- Body of a soap pump: chamber, inlet valve seat and air vent. 200,000 a year.
- Datum: its seat on the gasket of a bottle neck with a 19 mm bore. Heights are from there.
- A screw cap with an 18 mm hole clamps it at +1.6.
- A guide bush sits on its top at +8: plug 15.4 mm across and 1.6 deep, skirt bore 17.8 with a 0.35 mm snap bead at +5.4. Its 14.2 mm well reaches −13.8.
- Piston: two lips 11.5 mm across, at −18 and −24.5 at rest; stroke 11.5 down. They enter from above.
- Spring seat: 10.5 mm flange standing at −49.9, which also stops a 4 mm valve ball after 1.5 mm of lift.
- Suction tube: 6.4 mm outside, top at −55.8.
- Air must reach the bottle from the space above the piston.
- Loads: 60 N down, 5 bar inside; wet with soap.

I mould it in PP, which stands soap and is tough enough for a snap fit. The bore is 11.3 mm, so the lips start 0.1 mm tight a side. Over the 20 mm where they run it has only 0.1° of draft, so its polished core is pulled while the shut mould still holds the piece. A cone above the bore, from 14.7 mm down to 11.3 mm, leads the lips in.

At 5 bar the 0.9 mm wall carries 0.5 × 5.6 / 0.9 = 3 MPa.

The ball lies between four ribs on a cone at 35° to the axis, with a 2.8 mm port. The tube's socket is 6.2 mm across and 7 mm deep, with a low barb.

A side pin forms the 1.5 mm vent at −4, well above the lips. Two jaws form the rim's snap groove, and the mould parts at the 25 mm flange.

CAD program (CadQuery, mm):

```python
"""Housing. Origin: the underside of the flange."""

import cadquery as cq
from math import hypot, radians, sin, tan

DRAFT = 0.6  # degrees
GRIP = 0.2
RING_H, RING_W = 0.15, 1.2  # the ring that locks a push fit
LEAD_IN = 0.2
WALL = 0.9
ROOT_R = 0.25
STROKE, OVERRUN = 11.5, 1  # sweeps 1.15 ml; what bore and well have to spare beyond it
NECK_Z = 112.3
NECK_H = 10.2
GASKET_T = 1.5
SQUEEZE = 0.4
BORE, BORE_DRAFT = 11.3, 0.1  # polished and all but parallel where the lips run
FLANGE_D, FLANGE_T, MOUTH_D, RIM_D, RIM_H = 25, 1.6, 15.2, 17.8, 8
THROAT_DOWN, THROAT_L, VENT_D, VENT_DOWN = 14.5, 2.5, 1.5, 4
SNAP, SNAP_UP, SNAP_H, SNAP_ANGLE = 0.35, 5.4, 1.2, 40  # the catching flank's angle to the axis lets the bead strip off its core
WEB_T = 1.5
SKIRT_L = 2.5
BALL_D = 4
BALL_PLAY = 0.5
BALL_LIFT = 1.5
PORT_D = 2.8
SEAT_ANGLE = 35
POCKET_D = 6
BALL_RIBS = 4
SPRING_L = 27
TUBE_D = 6.4
SOCKET_L = 7
RIM_Z = NECK_Z + NECK_H
FLANGE_Z = RIM_Z + GASKET_T - SQUEEZE
LIP_SPAN = WEB_T + 2 * SKIRT_L
PISTON_Z = FLANGE_Z - THROAT_DOWN - THROAT_L - OVERRUN - LIP_SPAN / 2  # both lips stay in the bore
SPRING_Z = PISTON_Z - WEB_T / 2 - SPRING_L
FLOOR_Z = SPRING_Z - WALL
BALL_DOWN = BALL_LIFT + BALL_D / 2
PORT_DOWN = BALL_DOWN + BALL_D / 2 / sin(radians(SEAT_ANGLE)) - PORT_D / 2 / tan(radians(SEAT_ANGLE))
TUBE_Z = FLOOR_Z - PORT_DOWN - WALL


def lean(length, draft=DRAFT):
    """What draft takes off a radius over this length."""
    return length * tan(radians(draft))


def turned(*points):
    """A solid of revolution about Z from the (radius, z) corners of its profile."""
    return cq.Workplane("XZ").polyline(points).close().revolve(360, (0, 0, 0), (0, 1, 0))


def ring(r, z, high):
    """A low V-shaped ring that stands out from the radius r, or in from it if high is negative."""
    return turned((r - high, z - RING_W), (r + high, z), (r - high, z + RING_W))


def valve_pocket(d):
    """The room for a ball, down from its top when lifted: four guide ribs, a conical seat and the port."""
    r = d / 2 - lean(PORT_DOWN)
    cone = (r - PORT_D / 2) / tan(radians(SEAT_ANGLE))
    rib = (BALL_D + BALL_PLAY) / 2
    ribs = (
        cq.Workplane("XY", origin=(0, 0, -PORT_DOWN))
        .polarArray(rib + 1, 45, 360, BALL_RIBS)
        .rect(2, WALL)
        .extrude(PORT_DOWN - BALL_LIFT / 2, taper=DRAFT)
    )
    return turned(
        (0, 0), (d / 2, 0), (r, cone - PORT_DOWN), (PORT_D / 2, -PORT_DOWN),
        (PORT_D / 2, -PORT_DOWN - WALL), (0, -PORT_DOWN - WALL),
    ).cut(ribs)


floor, stop = FLOOR_Z - FLANGE_Z, TUBE_Z - FLANGE_Z
throat, end = -THROAT_DOWN - THROAT_L, stop - SOCKET_L
rim, mouth, bore, socket = RIM_D / 2, MOUTH_D / 2, BORE / 2, (TUBE_D - GRIP) / 2
run = LIP_SPAN + STROKE + 2 * OVERRUN
waist, last = mouth - lean(THROAT_DOWN + RIM_H), bore - lean(run, BORE_DRAFT)
low = last - lean(throat - run - floor)
pocket, barb = valve_pocket(POCKET_D), ring(socket + lean(SOCKET_L / 2), stop - SOCKET_L / 2, -RING_H)

# rim, flange, barrel and tail
inside_corners = [
    (rim, FLANGE_T),
    (waist + WALL + lean(THROAT_DOWN), 0),
    (low + WALL + lean(throat - floor), throat - WALL / 2),
    (socket + WALL + 2 * lean(floor - end), floor - WALL),
]
under_rim, under_flange, under_throat, tail = inside_corners
housing = (
    turned(
        (0, RIM_H), (rim - SNAP, RIM_H), (rim, RIM_H - 3 * SNAP), under_rim, (FLANGE_D / 2, FLANGE_T), (FLANGE_D / 2, 0),
        under_flange, (waist + WALL, -THROAT_DOWN - WALL / 2), under_throat, (low + WALL, floor - WALL),
        tail, (socket + WALL + lean(floor - end), end), (0, end),
    )
    .edges("%CIRCLE")
    .filter(lambda e: any(hypot(e.radius() - r, e.Center().z - z) < 1e-3 for r, z in inside_corners))
    .fillet(ROOT_R)
)

# mouth and bore
inside = (
    turned((0, RIM_H), (mouth, RIM_H), (waist, -THROAT_DOWN), (bore, throat), (last, throat - run), (low, floor), (0, floor))
    .faces("<Z")
    .edges()
    .fillet(ROOT_R)
)

# tube socket
tube_socket = turned((0, stop), (socket, stop), (socket + lean(SOCKET_L), end + 2 * LEAD_IN), (socket + LEAD_IN, end), (0, end))

# groove for the guide bush's bead
groove = turned(
    (rim, SNAP_UP - SNAP_H - SNAP), (rim, SNAP_UP + SNAP / tan(radians(SNAP_ANGLE))),
    (rim - SNAP, SNAP_UP), (rim - SNAP, SNAP_UP - SNAP_H),
)

vent = cq.Workplane("YZ", origin=(0, 0, -VENT_DOWN)).circle(VENT_D / 2).extrude(rim)

result = (
    housing.cut(inside)
    .cut(tube_socket)
    .cut(groove)
    .union(barb)  # bites the dip tube
    .cut(pocket.translate((0, 0, floor)))
    .cut(vent)
)
```
